This piece joins a drone's motor, arm and leg. Take the motor's axis and the face that the motor sits on as datum: the motor has a 34 mm base with four M3 threads on a 19 mm circle, screwed from below, and its shaft turns in an 11 mm opening there, 0.3 mm clear of the face; the arm is a 12 mm tube that ends 20 mm inboard, with its axis 5 mm above that face, keyed by a 3 mm pin 24 mm inboard and held down by two caps with M3 screws 23 and 37 mm inboard, 19 mm apart. The leg bolts on underneath with M3 screws, two 30 mm inboard and 19 mm apart, one 21 mm outboard that comes from above into an insert in the leg, and its foot, 15.5 mm outboard, can push up with 88 N; rotor thrust is 14.8 N, and 120 mounts are made a year.

The tube needs a true round seat and the motor a flat face parallel to it, so the piece is milled from 7075. Pad, seat, holes and outline are cut from above, and the underside is faced last.

The pad is 3 mm thick and 25 mm wide, and tapers to a rounded nose that just takes the leg's outer screw. Bending is worst where the clamp block ends: 88 N x 35.5 mm = 3.1 N m. The cutter's round run-out dips into the pad there, and the stress is about 100 MPa, a fifth of the yield.

The block is 20 mm long and leaves 2 mm of metal under the tube. It stops 0.25 mm short of the tube's axis, so that the caps pinch the tube before they meet the block. Six M3 threads run through it, four for the caps and two for the leg, so no loose nuts are needed. The key's hole is 2.98 mm, a press fit for the pin.

The part in CadQuery (millimetres):

```python
"""Motor mount. Motor pad and the lower half of the arm's clamp; origin on the motor's axis, on the underside, 3 mm below the face that the motor sits on; x outboard."""

import math

import cadquery as cq

ARM_ANGLES = (45, -45, -135, 135)
M3_CLEAR = 3.4
TUBE_D = 12
CLAMP_W = 25
CLAMP_H = 8
CLAMP_GAP = 0.5
CLAMP_PITCH = 19
PIN_HOLE = 2.98
KEY_AT = 4
MOUNT_BACK, MOUNT_STEP, MOUNT_NOSE, MOUNT_NOSE_W, MOUNT_PAD, MOUNT_BORE = -40, -20, 26, 8, 3, 11  # the first three count from the motor's axis
MOUNT_CLAMPS, LEG_SCREW_BACK, LEG_SCREW_NOSE = (-37, -23), -30, 21
MOUNT_PIN = MOUNT_STEP - KEY_AT
MOTOR_PCD = 19


def turned(point, angle):
    """A point of the plan, turned about the motor's axis."""
    x, y = point
    c, s = math.cos(math.radians(angle)), math.sin(math.radians(angle))
    return (x * c - y * s, x * s + y * c)


MOTOR_HOLES = [turned((MOTOR_PCD / 2, 0), a) for a in ARM_ANGLES]
MOUNT_CLAMP_HOLES = [(x, side * CLAMP_PITCH / 2) for x in MOUNT_CLAMPS for side in (1, -1)]
LEG_HOLES = [(LEG_SCREW_BACK, side * CLAMP_PITCH / 2) for side in (1, -1)]

side = [(MOUNT_BACK, CLAMP_W / 2), (MOTOR_PCD / 2, CLAMP_W / 2), (MOUNT_NOSE, MOUNT_NOSE_W / 2)]
pad = (
    cq.Workplane("XY")
    .polyline([(x, -y) for x, y in side] + side[::-1])
    .close()
    .extrude(MOUNT_PAD)
    .edges("|Z exc <X")
    .fillet(MOUNT_NOSE_W / 2)
)
clamp = cq.Workplane("XY", origin=(MOUNT_BACK, 0, 0)).box(
    MOUNT_STEP - MOUNT_BACK, CLAMP_W, CLAMP_H - CLAMP_GAP / 2, centered=(False, True, False)
)
tube = cq.Workplane("YZ", origin=(MOUNT_BACK, 0, CLAMP_H)).circle(TUBE_D / 2).extrude(MOUNT_STEP - MOUNT_BACK)
tube_end = cq.Workplane("YZ", origin=(MOUNT_STEP, 0, CLAMP_H)).sphere(TUBE_D / 2)

mount = (
    pad.union(clamp)
    .cut(tube)
    .cut(tube_end)
    .pushPoints([(0, 0)])
    .circle(MOUNT_BORE / 2)
    .extrude(CLAMP_H, combine="cut")
    .pushPoints(MOTOR_HOLES + [(LEG_SCREW_NOSE, 0)])
    .circle(M3_CLEAR / 2)
    .extrude(CLAMP_H, combine="cut")
    .pushPoints(MOUNT_CLAMP_HOLES + LEG_HOLES)
    .circle(3 / 2)  # tapped M3
    .extrude(CLAMP_H, combine="cut")
    .pushPoints([(MOUNT_PIN, 0)])
    .circle(PIN_HOLE / 2)
    .extrude(CLAMP_H, combine="cut")
)

result = mount
```
